Inside a robot's wrist, this part carries the drive from a mitre gear to the input of the last reducer, at up to 2,850 rpm and 2 N·m. Positions run along its axis from the reducer's back face, positive toward the tool. Two ball bearings, 12 x 28 x 8 mm, sit at -34 to -26 mm and -9 to -1 mm. The mitre gear's hub fills -58.5 to -34 mm and the reducer's input hub -1 to 15 mm; both have 12 mm bores with keyways for 4 x 4 x 10 mm keys. Neither hub may creep along the axis, since that would change the gears' mesh. The housing's bore between the bearings is 24 mm.

Everything on this shaft has a 12 mm bore, so it is a 12 mm shaft turned from C45. Torsion is only about 6 MPa at 2 N·m; the fits decide the shape.

A 15 mm collar, 17 mm long, fills the space between the bearings and sets their distance. Each hub bears on its bearing's inner ring, and the ring on the collar. The shaft is 72.5 mm long and ends 0.5 mm short of each hub's outer face, so a washer and an M4 screw in each end clamp the whole row tight. The threads are 10 mm deep.

Two keyseats, 10 mm long and 2.5 mm deep, leave 1.5 mm of key in the hubs. The key's force is 2,000 / 6 = 333 N, which presses on its 6 mm straight length with 333 / (6 × 1.5) = 37 MPa.

CAD program (build123d, mm):

```python
"""J6 shaft."""

import math
from collections import namedtuple
from build123d import *

PITCH = {3: 0.5, 4: 0.7, 5: 0.8, 6: 1, 8: 1.25, 10: 1.5, 12: 1.75, 14: 2, 16: 2}
Holes = namedtuple("Holes", "places d depth kind through sunk pitch point", defaults=("plain", True, None, None, 140))


def up(z, x=0, y=0):
    return Plane((x, y, z), (1, 0, 0), (0, 0, 1))


def down(z, x=0, y=0):
    return Plane((x, y, z), (1, 0, 0), (0, 0, -1))


def tapped(places, d, depth, through=False, pitch=None):
    return Holes(places, d, depth, "tap", through, None, pitch or PITCH[d])


def drill_depth(holes):
    """How deep the full diameter of the drill goes under a blind thread or dowel seat."""
    return holes.depth + (3 * holes.pitch if holes.kind == "tap" else 1.5)


def core_size(holes):
    return {"tap": round((holes.d - (holes.pitch or 0)) * 10 + 0.01) / 10, "ream": holes.d - 0.2, "plain": holes.d}[holes.kind]


def outline(points):
    """A flat face through (x, y, corner radius) points."""
    with BuildSketch() as sketch:
        Polygon(*(p[:2] for p in points), align=None)
        for x, y, *radius in points:
            if radius and radius[0]:
                fillet(sketch.vertices().sort_by_distance((x, y, 0))[0], radius[0])
    face = sketch.face()
    return face if face.normal_at().Z > 0 else -face


def spun(points, plane=Plane.XY):
    """A body of revolution about the plane's z, through (radius, height, corner radius) points."""
    with BuildPart() as part:
        revolve(Plane(plane.origin, plane.x_dir, -plane.y_dir) * outline(points), Axis(plane.origin, plane.z_dir))
    return part.part


def cut(*solids):
    add(list(solids), mode=Mode.SUBTRACT)


def drill(*patterns):
    """Sinks patterns of holes into the part that is being built."""
    for holes in patterns:
        r, core = holes.d / 2, core_size(holes) / 2
        mouth = [(0, 0), (holes.sunk[0] / 2, 0), (holes.sunk[0] / 2, -holes.sunk[1]), (r, -holes.sunk[1])] if holes.sunk else [(0, 0), (r, 0)]
        deep = drill_depth(holes)
        end = [(0, -holes.depth)] if holes.through else [(core, -holes.depth), (core, -deep), (0, -deep - core / math.tan(math.radians(holes.point / 2)))]
        tool = spun([*mouth, (r, -holes.depth), *end])
        cut(*(place * tool for place in holes.places))


J6_SEAT_Z = -88


def turned(outside, inside=None):
    inside = inside or [(0, outside[0][1]), (0, outside[-1][1])]
    return spun([*outside, *inside[::-1]])


def key_top(shaft, key):
    return shaft / 2 + key / 2 - 0.5


SHAFT_D, KEY = 12, 4
BEVEL_BACK = 54
BEVEL_SEAT = 29.5
SMALL_BEARING_W = 8
COLLAR_D = 15
Shaft = namedtuple("Shaft", "z0 z1 collar0 collar1 keys")
KEY_L, KEY_FLOOR = 10, key_top(SHAFT_D, KEY) - KEY
J6_BEARINGS_Z, J6_HUB_Z = (J6_SEAT_Z + BEVEL_BACK, -1 - SMALL_BEARING_W), 15
J6_SHAFT = Shaft(J6_SEAT_Z + BEVEL_SEAT + 0.5, J6_HUB_Z - 0.5, J6_BEARINGS_Z[0] + SMALL_BEARING_W, J6_BEARINGS_Z[1], (J6_BEARINGS_Z[0] - 7, 6))


def shaft_profile(shaft):
    r, collar = SHAFT_D / 2, COLLAR_D / 2
    return [(r - 0.5, shaft.z0), (r, shaft.z0 + 0.5), (r, shaft.collar0), (collar - 0.5, shaft.collar0), (collar, shaft.collar0 + 1.5),
            (collar, shaft.collar1), (r, shaft.collar1), (r, shaft.z1 - 0.5), (r - 0.5, shaft.z1)]


def keyseats(shaft):
    return [Plane((KEY_FLOOR, 0, z), (0, 0, 1), (1, 0, 0)) for z in shaft.keys]


def end_taps(shaft):
    return [tapped([down(shaft.z0)], 4, 10), tapped([up(shaft.z1)], 4, 10)]


def make_key(length=KEY_L, width=KEY):
    with BuildPart() as part:
        with BuildSketch():
            SlotOverall(length, width)
        extrude(amount=width)
    return part.part


shaft = J6_SHAFT

with BuildPart() as part:
    add(turned(shaft_profile(shaft)))
    cut(*(seat * make_key() for seat in keyseats(shaft)))
    drill(*end_taps(shaft))

result = part.part
```
